An empty lifting device of 92 kg is slung into its crate from eyes on its frame. It never carries a load this way.

- Each eye is welded to the side of a 70 mm square steel tube with 8 mm corner radii, its foot running along the tube.
- It takes a shackle with a 16 mm pin and a 22 mm jaw.
- Slings share badly, so one eye must bear the whole 0.9 kN, pulled up to 70° off upright in the eye's own plane.
- The frame gets knocked on site, and rain must not collect.
- Four eyes on each device, 480 a year.

A flat eye, laser-cut from 8 mm S355 and welded on edge, needs no bending and holds no water. It sits on the 54 mm flat between the tube's corner radii and enters the 22 mm jaw easily.

The hole is 20 mm, loose on the 16 mm pin. A 24 mm outer radius leaves 14 mm of steel round it, so 0.9 kN gives 0.9 kN / (2 x 14 x 8 mm) = 4 MPa. The load would allow far less; the section is there for knocks.

The hole's centre is 33 mm above the tube, which leaves 23 mm below the hole. Straight flanks widen to a 56 mm foot, so a slanting pull, 28 N·m at the foot, meets a long seam. The edges are tumbled to spare slings and hands.

CAD program (CadQuery, mm):

```python
"""Sling lug."""

from math import asin, atan2, cos, degrees, hypot, radians, sin
import cadquery as cq

LUG_T = 8
LUG_R = 24
LUG_H = 33
LUG_FOOT = 56
LUG_HOLE = 20


def polar(r, angle):
    return r * cos(radians(angle)), r * sin(radians(angle))


def eye(foot, height, r, thickness, hole=0):
    """A round eye on a wider foot, with straight flanks."""
    lean = degrees(atan2(height, foot / 2) + asin(r / hypot(foot / 2, height)))
    x, y = polar(r, 90 - lean)
    body = (
        cq.Workplane("XY")
        .moveTo(-x, height + y)
        .lineTo(-foot / 2, 0)
        .lineTo(foot / 2, 0)
        .lineTo(x, height + y)
        .threePointArc((0, height + r), (-x, height + y))
        .close()
        .extrude(thickness)
    )
    if hole:
        body = body.cut(
            cq.Workplane("XY").center(0, height).circle(hole / 2).extrude(thickness)
        )
    return body


result = eye(LUG_FOOT, LUG_H, LUG_R, LUG_T, LUG_HOLE)
```
